- Holds the fixed end of an upright cable chain beside a robot's vertical drive, and keeps the chain's standing run from leaning outwards.
- Datum: x from the drive plate's face towards the chain, y outwards from the arm's centreline, z from the pulley's axis.
- The drive plate is free for fixing from y = 88 to 146 and z = −125 to −76.
- The chain is 44 wide, centred on x = 79.5; its run's outer side lies at y = 92.3, its end link's base at 93.3. The end link has M4 threads at x = 68.5 and 90.5, z = −97.5. The first pin is at z = −85, and the run stands up to 455 above it.
- A 60 mm idler turns at y = 73.6, z = −59.7, from x = 2.5 to 30.5.
- Load: filled chain, about 25 N at 1.5 g (estimate).
- Within reach of hands. 300 a year.

The idler stands between drive plate and chain, so the bracket has to cross beneath it. At y = 93.3 the idler's rim comes down to z = −82.3. The crossing strip runs from −121 to −85, 2.7 mm below that; at the nearest point it clears the rim by 2.3 mm.

One piece of 3 mm S235 does the whole job: laser-cut, bent once and painted. The bend turns a tab of about 51 × 36 mm onto the drive plate, held by two M5 screws. Two 4.5 mm holes take the chain's end link.

Beyond the idler the sheet rises as a back 44 wide, equal to the chain, up to z = 230. It supports the first 315 mm of the standing run. With the arm at the top another 140 mm stands free; there the chain relies on its own stiffness.

Strength isn't the issue: 25 N at 80 mm is 2 N·m, about 3 MPa in a strip 36 deep. A chain that leans outwards asks more. All 25 N at the back's top, 315 mm above its root, would be 7.9 N·m, about 120 MPa in a section of 44 × 3 mm, where S235 bears 235. The same push twists the strip with 8.3 N·m, about 80 MPa in shear, where it bears 135. The back's two upper corners, the strip's lower outer corner and the tab's two free corners are rounded to 6 mm and the edges chamfered by 0.3, for hands. The chamfer follows the sheet's faces only, so a square corner would keep a sharp edge 2.4 mm long across the thickness.

CAD program (CadQuery, mm):

```python
"""Lift chain arm. Holds the chain's fixed end, and backs the run that stands on it.

x runs from the arm's centreline, the other way than in the brief: the drive plate's face is at x = 16.5, the chain's middle at -63. y and z are the brief's.
"""

import math
import cadquery as cq

CLEARANCE = {4: 4.5, 5: 5.5}
EDGE_BREAK = 0.3  # on the large laser-cut pieces that a hand meets: too long to tumble, they are brushed or dressed at the bench before coating
BELT_OUT = 16.5
ARM_HALF = 30
LIFT_PLATE_Y, LIFT_PLATE_Z = (50, 146), (-125, 76)
CHAIN_PITCH, CHAIN_HEIGHT, CHAIN_WIDTH, CHAIN_THREAD, CHAIN_BEND = 25, 22, 44, 4, 6  # links in the bend
FIXED_LIFT, MOVING_LIFT, CHAIN_ARM_T = 1, 4, 3  # how far the end links' floors stand outside the chain
CHAIN_GUIDE_Z = 230
LIFT_CHAIN_Y = -ARM_HALF + CHAIN_ARM_T + MOVING_LIFT + CHAIN_HEIGHT / 2 + CHAIN_PITCH / math.tan(math.pi / 2 / CHAIN_BEND)

t = CHAIN_ARM_T
pin_x, pin_z = -63, -85
y = LIFT_CHAIN_Y + CHAIN_HEIGHT / 2 + FIXED_LIFT
left = pin_x - CHAIN_WIDTH / 2
bottom, tab_end = LIFT_PLATE_Z[0] + 4, LIFT_PLATE_Y[1] - 2
foot_height = pin_z - bottom

# the bent foot, with its tab against the drive plate
foot = (
    cq.Workplane("XY", origin=(0, 0, bottom))
    .moveTo(left, y)
    .lineTo(BELT_OUT - 2 * t, y)
    .tangentArcPoint((BELT_OUT, y + 2 * t), relative=False)
    .lineTo(BELT_OUT, tab_end)
    .lineTo(BELT_OUT - t, tab_end)
    .lineTo(BELT_OUT - t, y + 2 * t)
    .tangentArcPoint((BELT_OUT - 2 * t, y + t), relative=False)
    .lineTo(left, y + t)
    .close()
    .extrude(foot_height)
)

# the strip behind the chain
strip = (
    cq.Workplane("XY")
    .box(CHAIN_WIDTH, t, CHAIN_GUIDE_Z - pin_z, centered=False)
    .translate((left, y, pin_z))
)

# the strip's outer corners and the tab's free ones, for hands
arm = (
    foot.union(strip)
    .edges("(|Y and >Z) or (|Y and <X and <Z) or (|X and >Y)")
    .fillet(6)
)

# both faces' outlines, without the edges through the sheet and the lines where the bend begins and ends
arm = (
    arm.edges()
    .filter(lambda e: min(abs(e.Length() - t), abs(e.Length() - foot_height)) > 0.01)
    .chamfer(EDGE_BREAK)
)

plate_holes = (
    cq.Workplane("YZ", origin=(BELT_OUT - t, 0, 0))
    .pushPoints([(112, -105), (134, -105)])
    .circle(CLEARANCE[5] / 2)
    .extrude(t)
)
chain_holes = (
    cq.Workplane("XZ", origin=(pin_x, y + t, pin_z - CHAIN_PITCH / 2))
    .pushPoints([(-CHAIN_WIDTH / 4, 0), (CHAIN_WIDTH / 4, 0)])
    .circle(CLEARANCE[CHAIN_THREAD] / 2)
    .extrude(t)
)

result = arm.cut(plate_holes).cut(chain_holes)
```
